- A dark, smooth field round the side camera on a patrol robot's sensor head.
- Datum: the camera's axis on the head's flat side; mm.
- The flat side is 100 wide and reaches from 18 below the axis to 43 above it. Under that the head slopes inwards.
- A round boss, 38 in diameter and 3 proud, surrounds the camera.
- A coloured warning lens frames the field: its edges are at ±51.5 on the sides and 25 below, joined by slanting corners from (±41, -25) to (±51.5, -15).
- The lens is fitted first and must stay removable.
- Rain, sun, wiping with a cloth. It carries nothing.
- 200 a year.

With a flat seat and no load, a flat sheet is enough. I laser cut it from 2 mm black acrylic: the colour goes right through, the surface is glossy as bought, and the laser leaves a clean edge. It needs no paint.

The boss is 3 mm proud, so at 2 mm the panel stays below it and the camera's rim remains the highest point. A 38.6 mm hole fits round the boss with 0.3 mm to spare and centres the panel while its glue sets.

Outside it is 98 mm wide and runs from 22 below the axis to 43 above. The lower corners are cut at 45° to follow the lens, and all corners have a 2 mm radius. This leaves 2.5 mm to the lens at the sides and 3 mm below, so the lens can come off without disturbing the panel. The lowest 4 mm stand free over the slope.

The part in build123d (millimetres):

```python
"""Head panel. The dark panel round each side camera."""

from build123d import *

HEAD_KNEE_Z = 724
HEAD_TOP = 790
HEAD_FACE = 50
HEAD_BEVEL = 5
HEAD_LENS_Z = 742
HEAD_PANEL_T = 2


def both_sides(half):
    """A closed outline from the points of its right half."""
    return [*half, *[(-u, v) for u, v in reversed(half) if u]]


def outline(points, radius=0, inside=0):
    """A flat polygon with all its corners rounded, or only its inside ones."""
    if sum(a[0] * b[1] - b[0] * a[1] for a, b in zip(points, [*points[1:], points[0]])) < 0:
        points = points[::-1]
    hollow = [Vector(b) for a, b, c in zip([points[-1], *points], points, [*points[1:], points[0]]) if (Vector(b) - a).normalized().cross((Vector(c) - b).normalized()).Z < -0.05]
    with BuildSketch() as sketch:
        Polygon(*points, align=None)
        if radius:
            fillet(sketch.vertices(), radius)
        elif inside and hollow:
            fillet([v for v in sketch.vertices() if any((Vector(v) - p).length < 1e-6 for p in hollow)], inside)
    return sketch.sketch


with BuildPart() as panel:
    with BuildSketch():
        top, foot = HEAD_TOP - HEAD_BEVEL - HEAD_LENS_Z, HEAD_KNEE_Z - HEAD_LENS_Z - 4
        add(outline(both_sides([(HEAD_FACE - 11, foot), (HEAD_FACE - 1, foot + 10), (HEAD_FACE - 1, top)]), 2))
        Circle(19.3, mode=Mode.SUBTRACT)
    extrude(amount=HEAD_PANEL_T)

result = panel.part
```
